Two storage bins stand side by side in front of a picking robot, which must find them in the same place after every change. Datum: the right-hand face of the posts on the left, and the centre of the front rail; y to the back.

- Two level rails, 30 mm wide with 8 mm slots on top, run along x at y 0 and 315. Nuts for M4 screws slide in the slots.
- The bins are 310 mm wide, centred at x 156 and 468. Their feet are 292 mm wide and reach from y -65 to 329. Above the foot the front slopes outwards, 39 mm over a height of 70. Ribs on the bins' sides stand out over the shelf from 7 mm up.
- A full bin weighs up to 3 kg. People lift bins out at the front, many times a day.
- Nothing may reach left of x 0.
- Cut edges will meet bare hands.
- 50 a year.

Both rails run under the bins' feet and carry the weight, so the shelf mainly has to locate the bins. A sheet of 1.5 mm aluminium, 5052-H32 because it bends without cracking, is enough. It is laser-cut and folded twice.

The rear edge turns up 26 mm as a stop, 2 mm behind the bins. The front lip is only 12 mm high: it keeps a bin from creeping forwards, yet a small lift clears it. It also stays under the bins' sloping fronts.

The shelf is 622 mm long and starts 1 mm clear of the posts. Two windows of 236 x 275 mm lie between the rails, where the bins need no support, and save about 0.5 kg.

Six M4 screws hold it. They stand beside and between the bins' feet, so no bin sits on a screw head. The heads are 7 mm across and 4 mm high, and pass under the bins' ribs. The outer ones stop a bin after 0.5 mm. Towards the middle it meets its neighbour, 2 mm away; with that one out, it can slide 6.5 mm to the middle heads. The edges are brushed to a 0.3 mm break. The four upper corners of lip and stop are rounded to 3 mm: square, with only that break, they could scratch the hands that pass them many times a day.

CAD program (CadQuery, mm):

```python
"""Bin shelf. A windowed sheet from rail to rail, with a stop behind the bins and a lip before them.
The brief's x 0, y 0 lies at x 410, y 30 here; z points up from the top of the rails."""

import cadquery as cq

EDGE_BREAK = 0.3  # on the sheets' cut edges that a hand meets
CORNER_R = 3  # on the upper corners of lip and stop, which would scratch a hand if square
FRONT_Y = 30
REAR_Y = 345
SHELF_T = 1.5
BIN_XS = (566, 878)
SHELF_X, SHELF_Y, SHELF_LIP, SHELF_STOP = (411, 1033), (-43.5, 362.5), 12, 26
SHELF_WINDOW, SHELF_SCREW_XS = (236, 275), (416, 722, 1028)
CLEAR = {2.9: 3.2, 3: 3.4, 3.5: 3.9, 4: 4.5, 5: 5.5, 6: 6.6}

SHELF_SCREWS = [(x, y) for y in (FRONT_Y, REAR_Y) for x in SHELF_SCREW_XS]

front, back = SHELF_Y
section = [
    (front, SHELF_LIP),
    (front, 0),
    (back, 0),
    (back, SHELF_STOP),
    (back - SHELF_T, SHELF_STOP),
    (back - SHELF_T, SHELF_T),
    (front + SHELF_T, SHELF_T),
    (front + SHELF_T, SHELF_LIP),
]

# The folded sheet, with its bends
shelf = (
    cq.Workplane("YZ", origin=(SHELF_X[0], 0, 0))
    .polyline(section)
    .close()
    .extrude(SHELF_X[1] - SHELF_X[0])
    .edges("|X and <Z")
    .fillet(2 * SHELF_T)
    .edges("|X")
    .filter(lambda e: abs(e.Center().z - SHELF_T) < 0.01)
    .fillet(SHELF_T)
)

# Upper corners of lip and stop
shelf = shelf.edges("|Y").filter(lambda e: e.Center().z > 2 * SHELF_T).fillet(CORNER_R)

# The edge break runs from the ends around the round corners and along the tops
shelf = (
    shelf.faces("|X")
    .edges()
    .filter(lambda e: e.Length() > 1.1 * SHELF_T)  # the short ones, where a round corner starts, are smooth
    .chamfer(EDGE_BREAK)
)

# Windows under the bins
windows = (
    cq.Workplane("XY")
    .pushPoints([(x, (FRONT_Y + REAR_Y) / 2) for x in BIN_XS])
    .rect(*SHELF_WINDOW)
    .extrude(SHELF_T)
    .edges("|Z")
    .fillet(20)
)
around_windows = cq.selectors.BoxSelector(
    (BIN_XS[0] - SHELF_WINDOW[0] / 2 - 5, FRONT_Y + 10, -1),
    (BIN_XS[1] + SHELF_WINDOW[0] / 2 + 5, REAR_Y - 10, SHELF_T + 1),
    boundingbox=True,
)
shelf = shelf.cut(windows).edges(around_windows).edges("not |Z").chamfer(EDGE_BREAK)

# Screw holes
screw_holes = cq.Workplane("XY").pushPoints(SHELF_SCREWS).circle(CLEAR[4] / 2).extrude(SHELF_T)

result = shelf.cut(screw_holes)
```
